Design the cooking pan of a stir-fry robot; 20,000 are needed a year. Heights are measured down from the rim's top, on the pan's axis. The pan stands on a flat 1,800 W heating plate, 189 mm across, at 92 mm. It drops into a seat that is 269 mm across at 66 mm and rounds in to the plate with a radius of 42.5 mm. A soft lid seal, 263 mm inside and 281 mm outside, closes on the rim. The stirring paddle reaches down to 87 mm and must not touch. A handle and a lug are fitted to 8 mm studs on opposite sides of the wall, 19 and 15 mm down. The pan carries 1.5 kg of food, takes up to 4 N m of stirring torque through its handle, and meets oil, salt and plate temperatures of 240 °C.

Heat must spread from the plate into food that moves, so I take aluminium 3003, which conducts about ten times better than stainless steel. The pan is drawn from a disc, and coated against salt and sticking.

The wall is 3 mm throughout. This puts the inside floor at 89 mm, 2 mm below the paddle, and gives a pan of about 1.0 kg (360 cm³ × 2.7 g/cm³).

The outside is 269 mm across. A corner of 40 mm joins this wall to a flat of 189 mm, so the pan covers the whole plate and clears the seat's curve by 2.5 mm. The same corner suits drawing: the blank is about 392 mm across, a ratio near 1.5, which one draw can reach.

The rim turns out to 280 mm under the lid's seal. It blends from the wall with a 6 mm radius inside, and both outer edges are broken by 0.5 mm for the hands.

CAD program (CadQuery, mm):

```python
"""Pan."""

import cadquery as cq

RIM_R = 140
PAN_R = 134.5
PAN_H = 92
PAN_T = 3
PAN_CORNER = 40
RIM_BREAK = 0.5  # both edges of the rim

pan = (
    cq.Workplane("XZ")
    # the outside, from the centre to the rim
    .moveTo(0, -PAN_H)
    .lineTo(PAN_R - PAN_CORNER, -PAN_H)
    .tangentArcPoint((PAN_R, PAN_CORNER - PAN_H), relative=False)
    .lineTo(PAN_R, -2 * PAN_T)
    .tangentArcPoint((PAN_R + PAN_T, -PAN_T), relative=False)
    # the rim
    .lineTo(RIM_R - RIM_BREAK, -PAN_T)
    .lineTo(RIM_R, RIM_BREAK - PAN_T)
    .lineTo(RIM_R, -RIM_BREAK)
    .lineTo(RIM_R - RIM_BREAK, 0)
    # the inside, back to the centre
    .lineTo(PAN_R + PAN_T, 0)
    .tangentArcPoint((PAN_R - PAN_T, -2 * PAN_T), relative=False)
    .lineTo(PAN_R - PAN_T, PAN_CORNER - PAN_H)
    .tangentArcPoint((PAN_R - PAN_CORNER, PAN_T - PAN_H), relative=False)
    .lineTo(0, PAN_T - PAN_H)
    .close()
    .revolve(360, (0, 0, 0), (0, 1, 0))
)

result = pan
```
